- Presses one row of batteries, 455 long, into its tier through a foam strip, 3 thick and 24 wide, in a 2.25 gap.
- Datum: row middle, 40 above the tier floor; outward from the foam's outer face.
- Steel seats at both ends lie in the datum plane, with M4 threads at ±245.25.
- More than 239 forward of the middle, the cabinet's flange opens only 30 high.
- A shield rests 15 out. Its M4 screws are at ±200, 26 below the middle.
- A 7 mm lead runs along the row above the middle and must come off with this part.
- In the row's middle, a strap 17 to 37 below reaches 12.75 out.
- Load: foam 0.01 × 455 × 24 = 109 N; at 10 degrees of tilt the row adds 27 N. That is 68 N an end.
- Dry, indoors; 12,000 a year.

A flat strip screwed at its ends would bow away from the foam, so this is a hat section, 15 deep. At 12,000 a year it is stamped in a progressive die from 1.5 mm DX51D, which needs no coating.

The crown presses the foam. Both brims are 18 wide and lie 15 out, where the shield rests. The lower one has two M4 collars for the shield's screws and passes 0.75 outside the strap. Behind the upper one lies the lead, tied to four pressed bridges 110 apart, so bar and lead come off together.

The brims end with the row, 11.5 before the cabinet's flange. Only the crown runs on, as a tongue 24 wide that passes the 30 mm opening, to 502 over all.

The tongue is the weakest section. It bends between its screw and the end of the hat, 17.75 away: 68 × 17.75 / (24 × 1.5² / 6) = 134 MPa.

CAD program (CadQuery, mm):

```python
"""Retaining bar. A stamped hat section: its crown presses the row, its upper brim forms a trough for the long lead.

The origin is the brief's datum; x runs along the row, y up and z outward.
"""

from math import copysign, radians, tan
import cadquery as cq

SIDES = (-1, 1)
FRAME = 1.5
CLEAR = {3: 3.4, 4: 4.5, 5: 5.5, 6: 6.6, 8: 9}
COLLAR = 1.3  # height of an extruded, tapped hole
BRIDGE = (18, 5, 3)  # lanced bridge for a cable tie: length, width, height
CORNER = 3  # radius of blank corners that a hand or a wire meets
BLOCK_W = 65
ROWS = (7, 7, 6)  # blocks a side, from the bottom tier up
STOP_Y = 22
BAY_L = 470
ROW_L = max(ROWS) * BLOCK_W
ROW_MID = STOP_Y + BAY_L / 2
BAR_W, BAR_DEPTH, BAR_BRIM, BAR_L = 30, 15, 18, 502
BAR_SCREW_Y = ROW_MID - (FRAME + STOP_Y) / 2  # in the middle of the front steel seat
BAR_CROWN = BAR_W - 4 * FRAME
BRIM_MID, BAR_TIES = 26, (-165, -55, 55, 165)
SHIELD_SCREWS = (-200, 200)


def round_bends(body, points, radius):
    """Fillet the lengthwise edges that pass through the given (y, z) points."""
    places = [cq.Vector(0, y, z) for y, z in points]
    edges = body.edges("|X").filter(lambda e: any((e.Center() - p).Length < 0.01 for p in places))
    return edges.fillet(radius)


def tie_bridges(body, points):
    """Lanced bridges for cable ties: each runs along x and stands inward from the brim's inner face."""
    length, width, rise = BRIDGE
    line = [(-length / 2, 0), (rise - length / 2, rise), (length / 2 - rise, rise), (length / 2, 0)]
    mitre = FRAME / 2 * tan(radians(45 / 2))
    outline = [(x - copysign(mitre, x), FRAME - z) for x, z in line]
    outline += [(x + copysign(mitre, x), -z) for x, z in reversed(line)]
    for point in points:
        slot = cq.Workplane("XY", origin=point).rect(length, width).extrude(FRAME)
        strap = cq.Workplane("XZ", origin=point).polyline(outline).close().extrude(width / 2, both=True)
        body = body.cut(slot).union(strap)
    return body


w, brim = BAR_W / 2, BAR_DEPTH - FRAME
inner = w - FRAME
near = [(-w - BAR_BRIM, brim), (-w, brim), (-w, 0), (w, 0), (w, brim), (w + BAR_BRIM, brim)]
far = [
    (-w - BAR_BRIM, BAR_DEPTH),
    (-inner, BAR_DEPTH),
    (-inner, FRAME),
    (inner, FRAME),
    (inner, BAR_DEPTH),
    (w + BAR_BRIM, BAR_DEPTH),
]
bar = cq.Workplane("YZ").polyline(near + far[::-1]).close().extrude(ROW_L / 2, both=True)
bar = round_bends(bar, [(-w, brim), (-inner, FRAME), (inner, FRAME), (w, brim)], FRAME)
bar = round_bends(bar, [(-inner, BAR_DEPTH), (-w, 0), (w, 0), (inner, BAR_DEPTH)], 2 * FRAME)
bar = bar.edges("|Z and (<Y or >Y)").fillet(CORNER)

# the crown runs on as a tongue at each end
tongue = cq.Workplane("XY").rect(BAR_L, BAR_CROWN).extrude(FRAME).edges("|Z").fillet(CORNER)
bar = bar.union(tongue)

screws = (
    cq.Workplane("XY")
    .pushPoints([(s * BAR_SCREW_Y, 0) for s in SIDES])
    .circle(CLEAR[4] / 2)
    .extrude(FRAME)
)
bar = bar.cut(screws)

# extruded, tapped holes; the collar stands on the far face
taps = cq.Workplane("XY", origin=(0, 0, BAR_DEPTH)).pushPoints([(x, -BRIM_MID) for x in SHIELD_SCREWS])
bar = bar.union(taps.circle((4 + FRAME) / 2).extrude(-(FRAME + COLLAR)))
bar = bar.cut(taps.circle(4 / 2).extrude(-(FRAME + COLLAR)))

bar = tie_bridges(bar, [(x, BRIM_MID, brim) for x in BAR_TIES])

result = bar
```
